The belt drive in a robot's wrist lies behind a long oval cover. Grinding dust and coolant must stay out, to IP54, and fitters open the cover now and then to reach the belt.

What seals the joint is yours to design. Origin: the centre of the larger end; x points forward.
- Both faces are milled flat. Their outline has end radii of 72 mm in front and 60 mm at the rear, 211 mm apart, joined by straight lines.
- The contact rim is 12 mm wide.
- Six M4 screws pass through it at (66, 0), (0, ±66), (−211, ±54) and (−265, 0).
- The screws are up to 211 mm apart, so the cover cannot press hard everywhere.
- Each robot takes one; 500 robots a year.

With screws over 200 mm apart the seal has to be soft enough to close under light pressure. Closed-cell rubber sponge does this and can be used again after the cover has been off, which a liquid sealant cannot.

NBR stands oil and coolant. But a ring of solid NBR 1 mm thick would not seal the long sides. Solid rubber keeps its volume: to go from 1 to 0.8 mm, the band would have to spread from 11.5 to 14.4 mm, and the faces hold it back. That takes about 20 MPa on 9000 mm², or 180 kN, and six M4 screws give some 20 kN. They would squeeze it by a few hundredths of a millimetre near the screws and hardly at all midway between them.

So the ring is of soft closed-cell NBR sponge, 1.5 mm thick. Round each screw lies a zinc-plated steel ring of 4.3 x 7 x 0.8 mm, on which the cover is screwed down, so that the sponge is squeezed to about 0.8 mm there and no further. That leaves 2 mm of sponge outside each steel ring and 2.5 mm inside; a stock M4 washer, 9 mm wide, would leave only 1 mm outside.

Squeezed so far, the sponge pushes back with about 0.1 MPa, or 0.9 kN in all, which the screws hold easily. On the long sides that is 1.15 N for each millimetre of the cover's rim. Even as a plain aluminium bar, 12 mm wide, 10 mm high and free to tilt at the screws, the rim would bow by only 0.4 mm over 211 mm. Midway the sponge is then still squeezed from 1.5 to 1.2 mm.

The ring follows the rim. Its outer edge stays 0.5 mm inside the outline, so that it does not bulge out where it would catch dirt, and its inner edge is flush with the opening. That leaves a band 11.5 mm wide. Its six holes are 6.5 mm wide, so that they grip the steel rings, which could otherwise drop into the belt drive when the cover comes off. The screws also hold the sponge in place during fitting. The sponge is cut by knife, since many such sponges contain PVC, which gives off hydrogen chloride under a laser. It is cut in one piece, without a joint that could leak.

The model, in FreeCAD:

```python
"""Left gasket."""

import math
import FreeCAD as App
import Part
from FreeCAD import Vector


def polar(radius, angle):
    return radius * math.cos(math.radians(angle)), radius * math.sin(math.radians(angle))


CHEEK_LONG = 211
LEFT_OVAL = (72, 60)
OVAL_RIM = 12
GASKET = 1.5  # closed-cell NBR sponge, free
GASKET_HOLE = 6.5  # grips a steel ring of 4.3 x 7 x 0.8, on which the cover bears


def oval_screws(oval):
    front, back = (r - OVAL_RIM / 2 for r in oval)
    return (front, 0), (0, front), (-CHEEK_LONG, back), (-CHEEK_LONG - back, 0), (-CHEEK_LONG, -back), (0, -front)


def oval(radii, inset=0, long=CHEEK_LONG):
    front, back = (r - inset for r in radii)
    lean = math.degrees(math.asin((front - back) / long))
    (x1, y1), (x2, y2) = polar(front, 90 + lean), polar(back, 90 + lean)
    a, b = Vector(x1, -y1, 0), Vector(x1, y1, 0)
    c, d = Vector(x2 - long, y2, 0), Vector(x2 - long, -y2, 0)
    outline = Part.Wire([
        Part.Arc(a, Vector(front, 0, 0), b).toShape(),
        Part.LineSegment(b, c).toShape(),
        Part.Arc(c, Vector(-long - back, 0, 0), d).toShape(),
        Part.LineSegment(d, a).toShape(),
    ])
    return Part.Face(outline)


def holes_for(points, d, thick):
    """Holes in a flat outline, under a set of screws."""
    return [Part.makeCylinder(d / 2, thick + 2, Vector(x, y, -1)) for x, y in points]


def plate(outline, thick):
    return outline.extrude(Vector(0, 0, thick))


radii = LEFT_OVAL
screws = oval_screws(radii)

rim = plate(oval(radii, 0.5), GASKET)
opening = plate(oval(radii, OVAL_RIM), GASKET + 2).translated(Vector(0, 0, -1))
rim = rim.cut(opening)
for hole in holes_for(screws, GASKET_HOLE, GASKET):
    rim = rim.cut(hole)

result = rim
Part.show(result)
```
